This post joins the lower plate of a small quadcopter's body to the camera cage, whose 2.7 mm thick metal tail lies on it under the upper plate. Taking the lower plate's top face as zero, the post stands in a round recess 3.6 mm across at -0.5 mm and ends under the tail at +20.3 mm; an M2 screw enters 5.0 mm from below and another 3.8 mm from above, and a printed cover grips the post with a 3.42 mm bore. It may have to pass on the whole 10 N with which the battery presses on the upper plate, and 1,000 are needed a year.

The neighbours set the length, 20.3 + 0.5 = 20.8 mm, and nearly the diameter. At 3.5 mm the post drops into its recess with 0.1 mm of play and is 0.08 mm tight in the cover.

I turn it from 7075-T6 bar, tap it and anodise it. The load is small: 10 N on the threaded section, π/4 x (3.5² - 2²) = 6.5 mm², is 1.5 MPa. What matters is the 0.75 mm wall round the M2 thread, which is why a strong alloy is used.

Each end has its own blind thread, 5.5 mm deep in a 6.7 mm hole. That takes the lower screw's 5.0 mm with room to spare and leaves 7.4 mm solid in the middle. Both ends are the same, so the post can't be fitted upside down. A 0.2 mm chamfer leads it into the recess.

The part in build123d (millimetres):

```python
"""Short standoff. Its lower end is at z = 0, which is 0.5 below the lower plate's top face."""

from build123d import *

BAY = 23  # between bottom and top plate
M2 = 2
M2_CORE = 1.6
POST_D, POST_CHAMFER, POST_THREAD, POST_DRILLED = 3.5, 0.2, 5.5, 6.7
SEAT_DEPTH = 0.5
LONG_POST_L = BAY + SEAT_DEPTH
CHEEK_TAIL_T = 2.7
SHORT_POST_L = LONG_POST_L - CHEEK_TAIL_T
UP = (Align.CENTER, Align.CENTER, Align.MIN)
length = SHORT_POST_L

with BuildPart() as post:
    Cylinder(POST_D / 2, length, align=UP)
    chamfer(post.edges().filter_by(GeomType.CIRCLE), POST_CHAMFER)
    with Locations(Plane.XY.offset(length), Plane.XY.rotated((180, 0, 0))):
        Hole(M2 / 2, POST_THREAD)
        Hole(M2_CORE / 2, POST_DRILLED)

result = post.part
```
